- Covers the gap between two halves of an indium trough, so that drips from the table above don't fall through to the floor. One on each long side, 40 a year.
- Each half ends in an upright plate 1.5 thick. The two plates face each other with 5 between them.
- Datum: the trough's back, at floor level. The plates' top edges rise from 80 high at the back to 100 at the front, 175 away. Measured along the slope, they are straight from 7 to 167; beyond that their corners are rounded.
- A wire runs inside the front rim, 169 to 174 from the back.
- Molten indium falls about 22 from the back. It must stay clean: no copper, zinc or paint.
- One half must still slide away along the table for removal.
- The only load is the indium and an occasional brush or hand.

A flat strip over the gap is enough, laser-cut from 1.5 mm 304 so that the indium stays clean. It is welded to one half's end plate only and laps the other, which can still slide out from under it.

Gap and end plates together take 5 + 2 x 1.5 = 8. At 20 wide, the strip reaches 6 over the trough on each side.

It lies on the sloping top edges, from 8 to 158 along them. It therefore rests on their straight part, clear of the rounded corners and of the rim's wire. The drip at 22 lands 14 inside its inner end. The corners are rounded to 3, as hands lift metal out beside it.

The slope leads towards the table, so a large drop that stays liquid could run off the inner end into the last 8 of open gap. That has to be tested.

The part in OpenSCAD (millimetres):

```openscad
// Drip strip, drawn flat. The origin is in the middle of the gap, at the trough's back and 80 above its floor,
// where the line of the end plates' top edges begins. y runs up along that slope, z square to it.

$fn = 96;

CORNER_R = 3;
SHEET = 1.5;
DRIP_W = 20;
DRIP_L = 150;
DRIP_START = 8;

// Rectangular plate with rounded corners, centred in x and y, with its underside on z = 0.
module slab(w, h, t, r) {
    linear_extrude(t)
        offset(r = r)
            square([w - 2 * r, h - 2 * r], center = true);
}

translate([0, DRIP_START + DRIP_L / 2, 0])
    slab(DRIP_W, DRIP_L, SHEET, CORNER_R);
```
